Design the thumb lever that frees a plug-in card from its connector and then serves to pull the card out. Seven per rack, 2100 a year.

Distances are from the pivot axis, a 2 mm slotted spring pin 20 mm long.

- The pin sits in a metal block whose knuckle is 14.2 mm wide. The block's front face is 2.66 mm ahead of the pivot. The knuckle reaches from 7.3 mm below the pivot to 4.5 mm above it; higher up the block is 20 mm wide.
- Two round nubs on the knuckle's sides, 0.34 mm behind and 4.5 mm below the pivot, stand 0.5 mm proud to hold the lever at rest and fully turned.
- The lever pushes back on a fixed lip, whose face is 0.34 mm behind the pivot with the card home, 7.7 to 9.5 mm below it.
- The card must move at least 4.4 mm against 40 N, for at most 50 N at the thumb.
- Room is 20.7 mm wide, centred, and, with the lever at rest, 15 mm ahead of the pivot and 3 mm behind it.

It must be flame-rated. Indoor air up to 40 °C.

At 2100 a year, a hollow shape with a grip and detents suits injection moulding, in flame-rated polycarbonate. It is drawn toward its front with 1 degree of draft. Two side slides form the pivot and detent holes.

Two 2.5 mm cheeks straddle the knuckle and end in rounded toes that push on the lip. Turned 55 degrees, the toes move the card 5.2 mm. They start to push on the lip about 10 degrees into the turn, where it bears on them about 7.8 mm below the pivot. The thumb, mid-grip, then presses about 10.9 mm ahead of it, so 40 N at the card needs at most 40 x 7.8/10.9 = 29 N plus friction. The pin then loads each cheek with about 25 N, or 25/(2 x 2.5) = 5 MPa.

The pivot hole is 2.5 mm: outside the block the spring pin can open toward its free size of 2.3 to 2.4 mm, and in a 2.3 mm hole, up to 0.1 mm too small, it would bind in the cheeks and strain them. Even round a pin still closed to 2 mm, the play takes only (2.5 - 2)/2 = 0.25 mm from the card's 5.2 mm. Two 1.1 mm holes in each cheek catch the nubs at rest and at full turn. There the floor between the cheeks meets the block's face and stops the lever.

The front wall is 2 mm thick, and six flutes give the thumb grip. The lever is 20 mm wide.

The model, in CadQuery:

```python
"""Handle."""

import cadquery as cq

SHEET = 2.66
DRAFT = 1
PIVOT_Y = -3
PIN_HOLE = 2.5  # clears the spring pin's free size, 2.3 to 2.4
SWING = 55
HANDLE_W, HANDLE_WALL, CHEEK_T, FLOOR_Z = 20, 2, 2.5, -0.7
HANDLE_FRONT, HANDLE_TOP, HANDLE_CHIN, HANDLE_GRIP = -12.5, 10.5, -2.5, 6.5
FLUTES, FLUTE_PITCH, FLUTE_R, FLUTE_L = 6, 2.6, 0.7, 4.5
PANEL_FACE = -SHEET - PIVOT_Y
CHIN, TOE, TOE_R, HEEL = (HANDLE_FRONT, HANDLE_CHIN), (-4.3, -9.6), 1.3, (2.7, 3)
BLOCK_T = 3
BLOCK_SHOULDER = 4.5
BLOCK_FOOT = -7.3
BLOCK_FACE, GRIP_BACK = PANEL_FACE - BLOCK_T, HANDLE_FRONT + HANDLE_GRIP
HANDLE_BACK = [TOE, (PANEL_FACE, BLOCK_FOOT), (HEEL[0], -5.5), HEEL, (0, HEEL[1] + 0.1), (BLOCK_FACE, BLOCK_SHOULDER - 1),
               (BLOCK_FACE, BLOCK_SHOULDER + 2), (GRIP_BACK, HANDLE_TOP - 3), (GRIP_BACK, HANDLE_TOP)]
NUB = (PANEL_FACE, -4.5)
DIMPLE = 1.1


def corners(u0, u1, v0, v1):
    return [(u0, v0), (u1, v0), (u1, v1), (u0, v1)]


def handle_wedge(width, front):
    """A block, narrower toward the front, whose sides and top have the mould's draft."""
    return (
        cq.Workplane("XZ", origin=(0, HEEL[0], 0))
        .polyline(corners(-width / 2, width / 2, -HANDLE_W, HANDLE_TOP + HANDLE_FRONT - front))
        .close()
        .extrude(HEEL[0] - front, taper=DRAFT)
        .edges("not >Y")
        .fillet(0.8)
    )


def handle_hollow():
    """The room between the cheeks. It leaves a floor, whose end meets the block's face at full swing."""
    block = (
        cq.Workplane("YZ")
        .center(BLOCK_FACE + HANDLE_W / 2, 0)
        .rect(HANDLE_W, 3 * HANDLE_W)
        .extrude(HANDLE_W, both=True)
        .rotate((0, 0, 0), (1, 0, 0), -SWING)
    )
    floor = (
        cq.Workplane("YZ")
        .polyline([(HANDLE_FRONT, -HANDLE_W), (0, -HANDLE_W), (0, FLOOR_Z - 1.5), (HANDLE_FRONT, FLOOR_Z)])
        .close()
        .extrude(HANDLE_W, both=True)
        .cut(block)
    )
    return handle_wedge(HANDLE_W - 2 * CHEEK_T, HANDLE_FRONT + HANDLE_WALL).cut(floor)


handle = (
    cq.Workplane("YZ")
    .polyline([CHIN, *HANDLE_BACK, (HANDLE_FRONT, HANDLE_TOP)])
    .close()
    .extrude(HANDLE_W, both=True)
    .edges(cq.selectors.NearestToPointSelector((0, *TOE)))
    .fillet(TOE_R)
    .intersect(handle_wedge(HANDLE_W, HANDLE_FRONT))
    .cut(handle_hollow())
)

# the thumb's grip
flutes = (
    cq.Workplane("ZX", origin=(0, HANDLE_FRONT, HANDLE_TOP - 0.1))
    .rarray(1, FLUTE_PITCH, 1, FLUTES)
    .circle(FLUTE_R)
    .extrude(FLUTE_L, taper=DRAFT)
)
handle = handle.cut(flutes)

pin = cq.Workplane("YZ").circle(PIN_HOLE / 2).extrude(HANDLE_W, both=True)
handle = handle.cut(pin)

dimple = cq.Workplane("YZ").center(*NUB).circle(DIMPLE / 2).extrude(HANDLE_W, both=True)
for angle in (0, SWING):
    handle = handle.cut(dimple.rotate((0, 0, 0), (1, 0, 0), -angle))

result = handle
```
